A servo motor hangs shaft down and drives a toothed belt through a small pulley. We need the piece that closes the shaft's end: it keeps the pulley on the shaft and stops the belt from walking off the pulley's lower side.

Take the pulley's lower face as datum. The pulley has a Ø38 bore and a Ø122 rim, and its upper end sits against a shoulder of the shaft. The belt's back runs at Ø130. The shaft ends 2 mm inside the bore and has an M12 thread in its centre. The belt is fitted from below, before this piece goes on, and it must come off again for a belt change. The shaft reverses constantly and reaches 5,300 rpm. Quantity: 18 a year.

One disc can do both jobs, as end washer and as belt flange. I make it Ø138, which stands 4 mm above the belt's back all round, and 6 mm thick.

At 5,300 rpm it should run true, so a Ø37.8 register enters the pulley's Ø38 bore. The register is 1.5 mm high. The shaft ends 2 mm inside, so 0.5 mm stays free and the screw clamps the pulley, not the shaft's end. A plain 13.5 mm hole takes the M12 screw.

It is turned from a slice of C45 bar, which stands up to a belt edge rubbing on it. The rim's corners are chamfered by 0.5 mm so that no sharp edge meets the belt.

The part in CadQuery (millimetres):

```python
"""Pulley cap."""

import cadquery as cq

EDGE = 0.5  # chamfer on the corners of rim, register and hole
CLEAR = {3: 3.2, 4: 4.5, 5: 5.5, 6: 6.6, 8: 9, 10: 11, 12: 13.5}

CHEEK_D = 138
CAP_T = 6
MOTOR_SHAFT_D = 38

result = (
    cq.Workplane("XY", origin=(0, 0, -CAP_T))
    .circle(CHEEK_D / 2)
    .extrude(CAP_T)
    .edges("%CIRCLE")
    .chamfer(EDGE)
    .faces(">Z")
    .workplane()
    .circle((MOTOR_SHAFT_D - 0.2) / 2)
    .extrude(1.5)
    .faces(">Z")
    .edges()
    .chamfer(EDGE)
    .faces(">Z")
    .workplane()
    .hole(CLEAR[12])
    .edges(cq.selectors.RadiusNthSelector(0))
    .chamfer(EDGE)
)
```
